- The moving half of a small hinge. Two of them, 110 mm apart, hang a glazed lantern door of 0.25 kg.
- Datum: the upright pin axis, and the middle of the hinge's height.
- The door's outer face lies 2.2 mm to one side of the axis. Its flat part runs from 4.4 to 16.2 mm away from the axis.
- The fixed half has one knuckle on the same pin, 4.4 mm across and 7.6 mm long. Its top is 4.2 mm above the middle, and the door's weight should rest there.
- The pin is 2 mm thick, and holds a stack 20 mm long between its head and its tip.
- When the lantern is snatched up, the door pulls down with about 9 N in all. Its centre is 77 mm from the axis, so each hinge also sees about 6 N sideways.
- All parts get 30 µm of paint and must still turn freely.
- 40,000 a year.

With 6 N sideways and 9 N down, the leaf needs accuracy more than strength. I stamp it from 1 mm DC01 steel, notched and curled in a progressive die.

It is 20 mm long, to fill the pin. The plate reaches 13 mm from the axis and lies flat on the door's face, with room for welds.

The curl has a bore of 2.4 mm, so the pin has 0.4 mm of play bare and nearly 0.3 mm after both are painted. It turns through 295°, with an inside radius slightly larger than the sheet's thickness.

A notch 8.4 mm long in the middle leaves two knuckles of 5.8 mm, one on each side of the fixed one. The notch is 0.8 mm longer than that knuckle. The upper knuckle therefore rests on it, and all the play lies below, where the paint can't bind. The notch reaches 3 mm from the axis, which clears the 2.2 mm radius.

The part in CadQuery (millimetres):

```python
"""Door leaf."""

import math

import cadquery as cq

HINGE_L, KNUCKLE_L, KNUCKLE_GAP = 20, 7.6, 0.4
LEAF_T, BORE, CURL = 1, 2.4, 295
DOOR_LEAF_W = 13
LEAF_CLEAR = 3
KNUCKLE_R = BORE / 2 + LEAF_T


def curl_point(radius, angle):
    """Point on the knuckle, `angle` degrees round from where the curl starts."""
    a = math.radians(angle - 90)
    return radius * math.cos(a), radius * math.sin(a)


width = DOOR_LEAF_W

leaf = (
    cq.Workplane("XY")
    .moveTo(-width, -KNUCKLE_R)
    .lineTo(0, -KNUCKLE_R)
    .threePointArc(curl_point(KNUCKLE_R, CURL / 2), curl_point(KNUCKLE_R, CURL))
    .lineTo(*curl_point(BORE / 2, CURL))
    .threePointArc(curl_point(BORE / 2, CURL / 2), (0, -BORE / 2))
    .lineTo(-width, -BORE / 2)
    .close()
    .extrude(HINGE_L / 2, both=True)
)

notch = cq.Workplane("XY").box(2 * LEAF_CLEAR, 2 * LEAF_CLEAR, KNUCKLE_L + 2 * KNUCKLE_GAP)

result = leaf.cut(notch)
```
